Robot half of a hand-locked tool changer; a spindle draws two wedge jaws over it and the tool plate. Datum: mating-face centre, X along the spindle, Z toward the tool.
- Robot: ISO 9409-1-40-4-M6, 25 mm collar, 6 mm dowel at (0, 20); or M5 screws from the tool side or M6 from the robot side at (±33, ±19), 10 mm sleeves at (−33, 19), (33, −19)
- Tool plate: 25 mm bore, repeating within 0.01 mm; 5 mm pin, pressed into this part at (6.5, 19), stands 6 mm into it
- Spindle: 8 mm, on the X axis, with a 2 x 10 mm fork at X 9
- Jaws: 21.7 mm wide, 9.5 mm to each side of the face; ramps 20° from Z, meeting at X ±25.6; 12.2 kN each
- Keeper: 2 mm thick, 0.2 mm under the left jaw; M3 at (−18.5, ±6)
- Air: 6 mm spigots at (±23.8, ±17.2), M5 side ports
- Sensor leads pass at −Y; 20 x 5 mm label at +Y
- Light; 800 yearly

The robot carries this plate all day, so it is 7075, milled from plate and hard anodised against the sliding jaws. Thickness follows from the stack under the parting plane: 9.5 mm of jaw, 0.2 mm gap and 2 mm keeper make 11.7 mm, so I take 12.

End notches 22 mm wide guide the jaws with 0.3 mm of play. The web between them ends in the 20° ramps. The spindle lies in an 8.4 mm groove and cross bore, clear all round, because the jaws carry it.

A boss 6 mm high centres the tool plate. It measures 24.993 mm on its lowest 1.5 mm only and then tapers by 2°, so a plate started slightly askew doesn't jam. Boss and pin seat are ground after anodising, in one clamping, since the coating would spoil a fit of microns. Counterbores 6.5 mm deep sink the M6 heads below the mating face and leave 5.5 mm of metal under them, or 3.2 mm where the keeper's pocket cuts in.

The model, in CadQuery:

```python
"""Head body."""

import math
import cadquery as cq

LENGTH = 81
WIDTH = 50
HEAD_T = 12
EDGE = 0.3  # broken edges and the mouths of plain holes
LEAD_IN = 0.5  # mouths of the centring bores
NOTCH_W = 22  # end notches, which guide the jaws
WEB = 50  # between the notches, at the mating face
RIDGE = 25.6  # from the middle to where the ramps of the two plates would meet
RAMP_ANGLE = 20
RAMP = math.tan(math.radians(RAMP_ANGLE))
LAND = (RIDGE - WEB / 2) / RAMP
LEAD_NOTCH_W = 14  # way for the gripper's sensor leads
LEAD_NOTCH_DEPTH = 5
LEAD_NOTCH_R = 3.5
GROOVE_D = 8.4  # round the spindle, half in each plate; the jaws carry the spindle clear of it
LABEL_L = 20
LABEL_W = 5
LABEL_RIM = 0.25
LABEL_SINK = 0.4
PITCH = {3: 0.5, 5: 0.8, 6: 1, 8: 1.25}
THREAD_MOUTH = {3: 3.4, 5: 5.5, 6: 6.5, 8: 8.6}
BOLT_CIRCLE = 40
BOLT_HOLE_D = 6.6
BOLT_CBORE_D = 11
BOLT_CBORE_DEPTH = 6.5
CBORE_FLOOR_R = 0.5
DOWEL_D = 6  # H7
RECESS_D = 25  # H7
RECESS_DEPTH = 4
CORNER_X = 33
CORNER_Y = 19
HEAD_CORNER_THREAD = 6
CORNER_CBORE_D = 10
CORNER_CBORE_DEPTH = 4  # sinks the head of an M5 screw, DIN 7984, under the mating face
SLEEVE_SEAT_D = 10  # H7
HEAD_SEAT_DEPTH = 2.5
FIT_PLAY = 0.007
FIT_LAND = 1.5
NOSE_ANGLE = 2  # taper of boss and pin beyond the land
NOSE = math.tan(math.radians(NOSE_ANGLE))
CENTRE_BORE_D = 25
BOSS_D = CENTRE_BORE_D - FIT_PLAY
BOSS_H = 6
BOSS_CHAMFER = 1
BOSS_ROOT_R = 0.2
BOSS_BORE_D = 12
PIN_HOLE_D = 5  # seat of the pressed-in pin
PIN_L = 16
PIN_PROUD = 6
PIN_X = 6.5
PIN_Y = 19
AIR_X = 23.8
AIR_Y = 17.2
PORT_THREAD = 5  # M5 pneumatic port
HEAD_PORT_DEPTH = 7.4  # tapped through into the air way
PORT_RUN_OUT = 1.4  # drilled beyond the thread
SPIGOT_SEAT_D = 6  # H7
SPIGOT_SEAT_DEPTH = 5
AIR_WAY_D = 5
AIR_WAY_DEPTH = 10
FORK_X = 9
FORK_T = 2
FORK_W = 10
FORK_SLOT_W = FORK_T + 0.2
KEEPER_POCKET_DEPTH = 2.3
KEEPER_POCKET_X = 13.5
KEEPER_POCKET_R = 5
KEEPER_THREAD = 3
KEEPER_THREAD_DEPTH = 6.7
KEEPER_DRILL_DEPTH = 7.6


def four(x, y):
    """The corners of a centred rectangle."""
    return [(-x, y), (x, y), (x, -y), (-x, -y)]


CORNERS = four(CORNER_X, CORNER_Y)
AIR = four(AIR_X, AIR_Y)
BOLTS = four(BOLT_CIRCLE / 2 * math.cos(math.radians(45)), BOLT_CIRCLE / 2 * math.sin(math.radians(45)))
HEAD_SEATS = CORNERS[0::2]
KEEPER_SCREWS = [(-KEEPER_POCKET_X - KEEPER_POCKET_R, side * (NOTCH_W / 2 - KEEPER_POCKET_R)) for side in (1, -1)]
BOSS_NOSE_R = BOSS_D / 2 - (BOSS_H - BOSS_CHAMFER - FIT_LAND) * NOSE
BOSS_PROFILE = [(BOSS_D / 2, 0), (BOSS_D / 2, FIT_LAND), (BOSS_NOSE_R, BOSS_H - BOSS_CHAMFER), (BOSS_NOSE_R - BOSS_CHAMFER, BOSS_H)]
PIN_FOOT = PIN_PROUD - PIN_L


def core(thread):
    """Tap drill of a metric thread."""
    return round(thread - PITCH[thread], 2)


def front_face(z):
    """Work plane on a face that looks along +z."""
    return cq.Workplane("XY", origin=(0, 0, z))


def back_face(z):
    """Work plane on a face that looks along -z; its local y is the piece's -y."""
    return cq.Workplane(cq.Plane(origin=(0, 0, z), xDir=(1, 0, 0), normal=(0, 0, -1)))


def from_behind(points):
    return [(x, -y) for x, y in points]


def long_side(side, thickness):
    """Work plane in the middle of a long side of a plate."""
    return cq.Workplane(cq.Plane(origin=(0, side * WIDTH / 2, -thickness / 2), xDir=(1, 0, 0), normal=(0, side, 0)))


def plate_blank(thickness, label_side, port_depth):
    """The plate before its boss, bores and pockets: H outline, ramps, lead notch, label recess and the four side ports."""
    lead_notch = (
        cq.Workplane("XY")
        .center(0, -label_side * WIDTH / 2)
        .rect(LEAD_NOTCH_W, 2 * LEAD_NOTCH_DEPTH)
        .extrude(-thickness)
        .edges("|Z")
        .fillet(LEAD_NOTCH_R)
    )
    plate = (
        cq.Workplane("XY")
        .rect(LENGTH, WIDTH)
        .extrude(-thickness)
        .pushPoints([(-LENGTH / 2, 0), (LENGTH / 2, 0)])
        .rect(LENGTH - WEB, NOTCH_W)
        .cutBlind(-thickness)
        .cut(lead_notch)
        .edges("|Z")
        .filter(lambda e: abs(e.Center().x) > LENGTH / 2 - EDGE or abs(e.Center().y) > WIDTH / 2 - EDGE)
        .chamfer(EDGE)
    )
    ramp = (
        cq.Workplane("XZ")
        .polyline([(WEB / 2, -LAND), (RIDGE - thickness * RAMP, -thickness), (WEB / 2, -thickness)])
        .close()
        .extrude(NOTCH_W / 2, both=True)
    )
    plate = plate.cut(ramp).cut(ramp.mirror("YZ"))
    plate = plate.faces("<Z or >Z").edges().chamfer(EDGE)

    plate = (
        plate.copyWorkplane(long_side(label_side, thickness))
        .slot2D(LABEL_L + 2 * LABEL_RIM, LABEL_W + 2 * LABEL_RIM)
        .cutBlind(-LABEL_SINK)
    )
    ports = [(-AIR_X, 0), (AIR_X, 0)]
    for side in (1, -1):
        plate = (
            plate.copyWorkplane(long_side(side, thickness))
            .pushPoints(ports)
            .cskHole(PORT_THREAD, THREAD_MOUTH[PORT_THREAD], 90, port_depth)
            .pushPoints(ports)
            .hole(core(PORT_THREAD), port_depth + PORT_RUN_OUT)
        )
    return plate


head = plate_blank(HEAD_T, 1, HEAD_PORT_DEPTH)

# Mating face
boss = (
    cq.Workplane("XZ")
    .polyline([(0, BOSS_H), (0, 0), *BOSS_PROFILE])
    .close()
    .revolve(360, (0, 0), (0, 1))
)
head = head.union(boss)
head = head.edges(cq.selectors.NearestToPointSelector((0, 0, 0))).fillet(BOSS_ROOT_R)
head = (
    head.copyWorkplane(front_face(BOSS_H))
    .pushPoints([(0, 0)])
    .cskHole(BOSS_BORE_D, BOSS_BORE_D + 2 * EDGE, 90, BOSS_H + HEAD_T)
)
head = head.cut(cq.Workplane("YZ").circle(GROOVE_D / 2).extrude(LENGTH / 2, both=True))
for places, cbore, depth, hole, mouth in ((BOLTS, BOLT_CBORE_D, BOLT_CBORE_DEPTH, BOLT_HOLE_D, BOLT_HOLE_D + 2 * EDGE),
                                          (CORNERS, CORNER_CBORE_D, CORNER_CBORE_DEPTH, HEAD_CORNER_THREAD, THREAD_MOUTH[HEAD_CORNER_THREAD])):
    head = head.copyWorkplane(front_face(0)).pushPoints(places).cskHole(cbore, cbore + 2 * EDGE, 90, depth)
    head = (
        head.edges("%CIRCLE")
        .filter(lambda e: abs(e.Center().z + depth) < 0.001 and abs(e.radius() - cbore / 2) < 0.001)
        .fillet(CBORE_FLOOR_R)
    )
    head = head.copyWorkplane(front_face(-depth)).pushPoints(places).cskHole(hole, mouth, 90, HEAD_T)
head = (
    head.copyWorkplane(front_face(0))
    .pushPoints([(0, BOLT_CIRCLE / 2)])
    .cskHole(DOWEL_D, DOWEL_D + 2 * EDGE, 90, HEAD_T)
    .pushPoints([(PIN_X, PIN_Y)])
    .cskHole(PIN_HOLE_D, PIN_HOLE_D + 2 * EDGE, 90, -PIN_FOOT)
    .pushPoints(AIR)
    .cskHole(SPIGOT_SEAT_D, SPIGOT_SEAT_D + 2 * EDGE, 90, SPIGOT_SEAT_DEPTH)
    .pushPoints(AIR)
    .hole(AIR_WAY_D, AIR_WAY_DEPTH)
)

# Robot face
head = head.copyWorkplane(back_face(-HEAD_T)).pushPoints([(0, 0)]).hole(RECESS_D, RECESS_DEPTH)
head = head.faces("<Z").edges(cq.selectors.RadiusNthSelector(-1)).chamfer(LEAD_IN)
head = (
    head.copyWorkplane(back_face(RECESS_DEPTH - HEAD_T))
    .pushPoints([(0, 0)])
    .cskHole(BOSS_BORE_D, BOSS_BORE_D + 2 * LEAD_IN, 90, RECESS_DEPTH)
)
fork_slot = (  # slot for the fork
    cq.Workplane("XY")
    .center(FORK_X, 0)
    .slot2D(FORK_W + FORK_SLOT_W, FORK_SLOT_W, 90)
    .extrude(RECESS_DEPTH - HEAD_T)
)
head = head.cut(fork_slot)
head = (
    head.copyWorkplane(back_face(-HEAD_T))
    .pushPoints(from_behind([(0, BOLT_CIRCLE / 2)]))
    .cskHole(DOWEL_D, DOWEL_D + 2 * EDGE, 90, HEAD_T / 2)
    .pushPoints(from_behind(HEAD_SEATS))
    .cskHole(SLEEVE_SEAT_D, SLEEVE_SEAT_D + 2 * EDGE, 90, HEAD_SEAT_DEPTH)
    .pushPoints(from_behind(CORNERS[1::2]))
    .cskHole(HEAD_CORNER_THREAD, THREAD_MOUTH[HEAD_CORNER_THREAD], 90, HEAD_T / 2)
)
keeper_pocket = (
    cq.Workplane("XY", origin=(-KEEPER_POCKET_X - LENGTH / 4, 0, -HEAD_T))
    .rect(LENGTH / 2, NOTCH_W)
    .extrude(KEEPER_POCKET_DEPTH)
    .edges("|Z")
    .fillet(KEEPER_POCKET_R)
)
head = head.cut(keeper_pocket)
head = (
    head.copyWorkplane(back_face(KEEPER_POCKET_DEPTH - HEAD_T))
    .pushPoints(KEEPER_SCREWS)
    .cskHole(KEEPER_THREAD, THREAD_MOUTH[KEEPER_THREAD], 90, KEEPER_THREAD_DEPTH)
    .pushPoints(KEEPER_SCREWS)
    .hole(core(KEEPER_THREAD), KEEPER_DRILL_DEPTH)
)

result = head
```
